This wall closes the back of a motor's stator housing, carries the rear bearing and takes a holding brake behind it. Datum: its front joint face; plus is rearward.

- Housings in front (joint at 0) and behind (joint at 10), each with a 123 register 6.5 deep and a 120 × 1.5 O-ring. Both are 130 across 83 mm flats.
- On a 135 circle: four M5 screws fix this wall alone, at 30° and every 90° on; four longer M5 pass through, at 60° and every 90° on. No head may stand above the rear joint.
- Bearing 47 × 14, from -12 to 2, free to slide, pushed forward by a wave washer 2.2 high at 90 N. It carries 251 N. The shaft behind is 20.
- Brake 96 across, front face at 9, three M5 on an 84 circle from 90°, reaching 10.4 in. It holds 8 N m.
- Winding leads reach back to -6.4, outside an 80 circle.

10,000 a year.

The bearing lies mostly ahead of the joint, so the shape is a thin web with a hub reaching forward. I cast it in A380 and turn both sides.

The bearing seat is 47.02, loose enough for the outer ring to slide as the motor warms. Its floor lies at 4.2, which leaves the washer exactly its 2.2. A 30 mm bore passes the shaft.

The web is 3.5 mm thick round the hub, stiffened by six ribs. The brake locates in a 96.1 recess 1 mm deep. Its three screws need more thread than the web has, so bosses run forward to -4.5 and give 13.5 mm.

Both faces carry the same 122.95 spigot with an O-ring groove. The eight holes on the 135 circle are sunk 7 mm from behind, so in this wall's own four a 5 mm head on a 1.6 mm spring washer stays under the joint.

CAD program (build123d, mm):

```python
"""Rear shield."""

import math
from build123d import *

FRAME = 130
HALF = FRAME / 2
LAND = 83  # width of each flat of the body
CORNER_D = 130  # the body's corners are cut back to this circle
FLANGE_T = 15
HOUSING_L = 102
SHIELD_T = 10
DRAFT, CORE_DRAFT, STOCK = 1, 2, 0.5  # die castings: degrees outside and inside, machining stock
HOUSING_AT = FLANGE_T
SHIELD_AT = HOUSING_AT + HOUSING_L
SPIGOT_D, SPIGOT_L, SPIGOT_BORE = 122.95, 5.5, 117
RING_GROOVE_D, RING_GROOVE_W, RING_GROOVE_AT = 120.6, 2, 1.5
TIE_PCD, TIE_ANGLE = 135, 60  # circle of all eight M5 screws; angle of the four long ones that pass through
SHIELD_SCREW_ANGLE = 30
SINK_D, SINK_DEPTH = 10, 7  # counterbore for an M5 head on its lock washer
LOBE_CORE_D, LOBE_CORE_AT = 4, (60.6, 23)  # cores that thin the corners of the castings
CLEAR = {2.5: 2.9, 3: 3.4, 4: 4.5, 5: 5.5}
FACED_R = 84.5  # turned faces run out beyond the corners
RIB_T = 3
REAR_BEARING, REAR_BEARING_AT = (20, 47, 14), 105  # 6204
WAVE_WORKING_H = 2.2
SHIELD_HUB_END = REAR_BEARING_AT - SHIELD_AT
SHIELD_FLOOR = SHIELD_HUB_END + REAR_BEARING[2] + WAVE_WORKING_H
SHIELD_BORE, SHIELD_BOSS_END = 30, -4.5
BRAKE_PCD = 84
BRAKE_SEAT_D, BRAKE_SEAT = 96.1, SHIELD_T - 1
ON_FLOOR = (Align.CENTER, Align.CENTER, Align.MIN)


def polar(r, angle):
    return r * math.cos(math.radians(angle)), r * math.sin(math.radians(angle))


def spun(point, angle):
    x, y = point
    return polar(math.hypot(x, y), math.degrees(math.atan2(y, x)) + angle)


def bolt_circle(pcd, count, start=0):
    return [polar(pcd / 2, start + 360 * k / count) for k in range(count)]


def tan(angle):
    return math.tan(math.radians(angle))


def turned(points):
    """The solid of revolution of a section given as (r, z), or (r, z, radius of that corner)."""
    with BuildPart() as part:
        with BuildSketch(Plane.XZ) as section:
            with BuildLine():
                Polyline(*[p[:2] for p in points], close=True)
            make_face()
            for r, z, radius in (p for p in points if len(p) == 3):
                fillet(section.vertices().sort_by_distance((r, z, 0))[0], radius)
        revolve(axis=Axis.Z)
    return part.part


def body_outline():
    shoulder = math.sqrt((CORNER_D / 2) ** 2 - (LAND / 2) ** 2)
    quarter = [(HALF, LAND / 2), (shoulder, LAND / 2), (LAND / 2, shoulder), (LAND / 2, HALF)]
    with BuildSketch() as outline:
        with BuildLine():
            Polyline(*[spun(p, 90 * k) for k in range(4) for p in quarter], close=True)
        make_face()
        fillet(outline.vertices().filter_by(lambda v: max(abs(v.X), abs(v.Y)) > HALF - 1), 1.2)
        fillet(outline.vertices().filter_by(lambda v: max(abs(v.X), abs(v.Y)) < shoulder + 1), 1)
    return outline.sketch


def spigot_path(face, way):
    """The turned face and spigot of a shield, from the outside inward; way is +1 if the spigot points to +z."""
    r, groove = SPIGOT_D / 2, RING_GROOVE_D / 2
    steps = [(FACED_R, 0), (r, 0), (r, RING_GROOVE_AT), (groove, RING_GROOVE_AT), (groove, RING_GROOVE_AT + RING_GROOVE_W),
             (r, RING_GROOVE_AT + RING_GROOVE_W), (r, SPIGOT_L - 0.5), (r - 0.5, SPIGOT_L), (SPIGOT_BORE / 2 - 1, SPIGOT_L)]
    return [(radius, face + way * z) for radius, z in steps]


def spigot_cut(face, way):
    path = spigot_path(face, way)
    clear = face + way * (SPIGOT_L + 2)
    return turned([*path, (path[-1][0], clear), (path[0][0], clear)])


def bored(path):
    return turned([(0, path[0][1]), *path, (0, path[-1][1])])


def seat_path(d, mouth, floor):
    """A seat for a bearing or seal, with a 20 degree lead-in."""
    way = math.copysign(1, floor - mouth)
    return [(d / 2 + 0.3, mouth), (d / 2, mouth + 0.8 * way), (d / 2, floor)]


def ribs(angles, inner, outer, root, tip, width=RIB_T, rounded=False):
    """Drafted radial ribs, or bosses tied to a hub, that rise from z = root to z = tip."""
    with BuildPart() as part:
        with BuildSketch(Plane.XY.offset(root)):
            with Locations(*[Location((*polar((inner + outer) / 2, a), 0), a) for a in angles]):
                if rounded:
                    SlotCenterToCenter(outer - inner, width)
                else:
                    Rectangle(outer - inner, width)
        extrude(amount=tip - root, taper=CORE_DRAFT)
    return part.part


def core_pins(places, d, face, tip):
    """Drafted, round-nosed blind cores from z = face to z = tip."""
    with BuildPart() as pins:
        with Locations(*places):
            add(turned([(0, face), (d / 2, face), (d / 2 - abs(tip - face) * tan(3), tip, 0.8), (0, tip)]))
    return pins.part


LOBE_CORES = [spun(point, 90 * k) for point in (LOBE_CORE_AT, LOBE_CORE_AT[::-1]) for k in range(4)]
TIE_SCREWS, SHIELD_SCREWS = bolt_circle(TIE_PCD, 4, TIE_ANGLE), bolt_circle(TIE_PCD, 4, SHIELD_SCREW_ANGLE)
SPIGOT_CAST = SPIGOT_D / 2 + STOCK
WALL_IN = SPIGOT_BORE / 2
HOUSING_REAR_THREADS = TIE_SCREWS + SHIELD_SCREWS
REAR_SEAT_PATH = [*seat_path(REAR_BEARING[1] + 0.02, SHIELD_HUB_END, SHIELD_FLOOR), (SHIELD_BORE / 2, SHIELD_FLOOR), (SHIELD_BORE / 2, SHIELD_T)]
BRAKE_SEAT_PATH = [(BRAKE_SEAT_D / 2 + 0.3, SHIELD_T), (BRAKE_SEAT_D / 2, SHIELD_T - 0.3), (BRAKE_SEAT_D / 2, BRAKE_SEAT)]
BRAKE_SCREWS = bolt_circle(BRAKE_PCD, 3, 90)
SHIELD_HUB_R = 29


def plate_rim(thick):
    """The cast rim of a plate that matches the housings' outline."""
    with BuildPart() as rim:
        extrude(Pos(0, 0, -STOCK) * body_outline(), amount=thick + 2 * STOCK, taper=DRAFT)
        Cylinder(WALL_IN + 2, 4 * thick, mode=Mode.SUBTRACT)
    return rim.part


def rear_shield_casting():
    front, back, hub = -SPIGOT_L - STOCK, SHIELD_T + SPIGOT_L + STOCK, SHIELD_HUB_END - STOCK
    floor, web, seat = SHIELD_FLOOR - STOCK, 5.5, BRAKE_SEAT + STOCK
    with BuildPart() as casting:
        add(plate_rim(SHIELD_T))
        add(turned([(23.2, hub), (27.5, hub), (28.2, web, 1.5), (WALL_IN - 0.6, web, 1.5), (WALL_IN, front), (SPIGOT_CAST, front), (SPIGOT_CAST + 0.2, -STOCK),
                    (SPIGOT_CAST + 0.2, SHIELD_T + STOCK), (SPIGOT_CAST, back), (WALL_IN, back), (WALL_IN - 0.4, SHIELD_T, 1), (47.6, SHIELD_T), (47.4, seat),
                    (14.2, seat), (14.6, floor), (22.7, floor)]))
        add(ribs(range(30, 360, 60), 26, WALL_IN + 1, web + 1, -1, RIB_T + 0.4))
        with BuildSketch(Plane.XY.offset(web + 1)):
            with Locations(*BRAKE_SCREWS):
                Circle(5.3)
        extrude(amount=SHIELD_BOSS_END - web - 1, taper=CORE_DRAFT)
        with BuildSketch(Plane.XY.offset(SHIELD_T + STOCK)):
            with Locations(*HOUSING_REAR_THREADS):
                Circle(SINK_D / 2)
        extrude(amount=-SINK_DEPTH - STOCK, taper=CORE_DRAFT, mode=Mode.SUBTRACT)
        add(core_pins(LOBE_CORES, LOBE_CORE_D, SHIELD_T + STOCK, 2.5), mode=Mode.SUBTRACT)
        add(core_pins(BRAKE_SCREWS, 3.8, seat, 0), mode=Mode.SUBTRACT)
    return casting.part


with BuildPart() as shield:
    add(rear_shield_casting())
    add(spigot_cut(0, -1), mode=Mode.SUBTRACT)
    add(spigot_cut(SHIELD_T, 1), mode=Mode.SUBTRACT)
    with Locations((0, 0, SHIELD_HUB_END - 2)):
        Cylinder(SHIELD_HUB_R, 2, align=ON_FLOOR, mode=Mode.SUBTRACT)
    add(bored(REAR_SEAT_PATH), mode=Mode.SUBTRACT)
    add(bored(BRAKE_SEAT_PATH), mode=Mode.SUBTRACT)
    with Locations(*HOUSING_REAR_THREADS):
        Hole(CLEAR[5] / 2)
    with Locations(*BRAKE_SCREWS):
        Hole(5 / 2)  # M5

result = shield.part
```
